An electronics box on an outdoor trolley has a steel side panel with an opening of 145 × 46 mm, and this cover must close it against rain while letting 868 MHz radio through. From the opening's centre, M3 threads lie at ±41 mm along and ±35 mm up; a 2 mm foam gasket frames the opening out to 153 × 57 mm; and a strip antenna, 142 × 16 × 5 mm, hangs from the cover's back on M3 inserts along the centre line at -67, -50, 13, 29 and 66 mm. The box's face allows 84 mm of height. Twenty a year.

Metal is ruled out by the radio. Acetal passes it, takes up little water and mills cleanly from sheet, which suits twenty a year.

The plate is 156 × 80 × 5 mm. A recess of 154 × 58 mm in its back, 1.4 mm deep, holds the gasket and squeezes the 2 mm foam by 30 per cent when the plate's edge meets the panel. The four fixing screws lie outside the recess, so their holes can't leak into the box. The five antenna holes lie inside it and need screws with a seal under the head. The 3.6 mm floor is thick enough for their countersinks, 1.7 mm deep.

The weak spot is the ends: they reach 37 mm beyond the screws, so the foam there is pressed only by the plate's stiffness.

CAD program (OpenSCAD, mm):

```openscad
// Radio window.

$fn = 96;

CLEARANCE = 3.4;    // M3
SUNK_HEAD = 6.72;   // M3
WINDOW_SEAL_DEPTH = 1.4;
DOOR_L = 156;
DOOR_H = 80;
DOOR_T = 5;
WINDOW_RECESS = [154, 58];
DOOR_SCREWS = [for (y = [-41, 41], z = [-35, 35]) [y, z]];
PATCH_SCREWS = [-67, -50, 13, 29, 66];
eps = 0.01;


// A countersunk through hole, going down from z = 0.
module countersunk(depth, d = CLEARANCE, head = SUNK_HEAD) {
    rotate_extrude()
        polygon([
            [0, eps],
            [head / 2, eps],
            [head / 2, 0],
            [d / 2, -(head - d) / 2],
            [d / 2, -depth - eps],
            [0, -depth - eps]
        ]);
}


module rounded_box(size, radius) {
    offset(r = radius)
        square([size[0] - 2 * radius, size[1] - 2 * radius], center = true);
}


module door_outline() {
    rounded_box([DOOR_L, DOOR_H], 1);
}


module window_recess() {
    rounded_box(WINDOW_RECESS, 6);
}


module plate() {
    difference() {
        linear_extrude(DOOR_T)
            door_outline();

        translate([0, 0, -eps])
            linear_extrude(WINDOW_SEAL_DEPTH + eps)
                window_recess();

        for (p = concat(DOOR_SCREWS, [for (y = PATCH_SCREWS) [y, 0]]))
            translate([p[0], p[1], DOOR_T])
                countersunk(DOOR_T);
    }
}

plate();
```
